Customers hang cameras and sensors under the wing of our survey aircraft. This part takes one pylon and passes its load to the wing spar.

Take the spar's axis as datum, heights square to the wing's chord. The spar is a plain 40 mm tube, which must not be drilled. The pylon has a flat top and two M6 screws, one 67 mm ahead of the axis and one 17 mm behind it. Its top must seat clear of the wing's lower skin, whose outside lies 24 to 28 mm under the axis. Over the spar, the upper skin leaves 29 mm.

The worst load is 8 kg at 3.8 g, or 300 N downward, midway between the screws. The place is outdoors, and petrol may drip on it. We build 240 a year.

The load hangs 25 mm ahead of the spar, so the rail must carry 300 N and 7.5 N m into a tube that may not be drilled. A closed eye round the tube, bonded with 0.1 mm of glue, does both. The 12 mm wide eye has about 1,500 mm² of bond; the moment shears it with only 0.25 MPa.

I mill it from 6061-T6 plate, as one flat outline with two holes tapped from its edge. The 12 mm thickness leaves 3 mm beside each M6 thread, which is 9 mm deep.

The lower face lies 30 mm under the axis, at least 2 mm outside the skin. An arch between the screws leaves two pads, each about 37 mm long, so the pylon seats at its screws and cannot rock on the middle. The top slopes from the eye down to the front pad, and a triangular window removes metal between them. Over the tube the eye rises to 23 mm, clear of the upper skin.

CAD program (OpenSCAD, mm):

```openscad
// Payload rail.
// Bonded on the main spar; its two pads stand out of the lower skin, each with an M6 for a pylon.
// x aft and y up; the origin lies 8 under the spar's axis.

$fn = 96;
eps = 0.01;

GLUE = 0.1;  // bond line
SPAR_UP = 8;
SPAR_D = 40;
RAIL_Y = -25;
RAIL_L = 104;
RAIL_T = 12;
RAIL_LOW = -22;
RAIL_PITCH = 84;

WINDOW_R = 4.2;
RAIL_THREAD = 9;

// A cylinder along z.
module rod(d, z0, z1) {
    translate([0, 0, min(z0, z1)])
        cylinder(d = d, h = abs(z1 - z0));
}

// A convex polygon with its corners rounded.
module rounded_polygon(points, radius) {
    offset(r = radius)
        offset(delta = -radius)
            polygon(points);
}

module payload_rail() {
    front = RAIL_Y - RAIL_L / 2;
    rear = RAIL_Y + RAIL_L / 2;
    top = SPAR_UP + SPAR_D / 2 + 3;

    difference() {
        linear_extrude(height = RAIL_T, center = true)
            difference() {
                rounded_polygon([
                    [front, RAIL_LOW], [rear, RAIL_LOW], [rear, 12],
                    [12, top], [-12, top], [front, -7]
                ], 2);
                rounded_polygon([[-66, -9], [-24, -9], [-27, 14]], WINDOW_R);
                translate([RAIL_Y, RAIL_LOW - 13])
                    circle(d = 36);
                translate([0, SPAR_UP])
                    circle(d = SPAR_D + 2 * GLUE);
            }

        for (side = [1, -1])
            translate([RAIL_Y + side * RAIL_PITCH / 2, RAIL_LOW, 0])
                rotate([90, 0, 0])
                    rod(6, -RAIL_THREAD, eps);
    }
}

payload_rail();
```
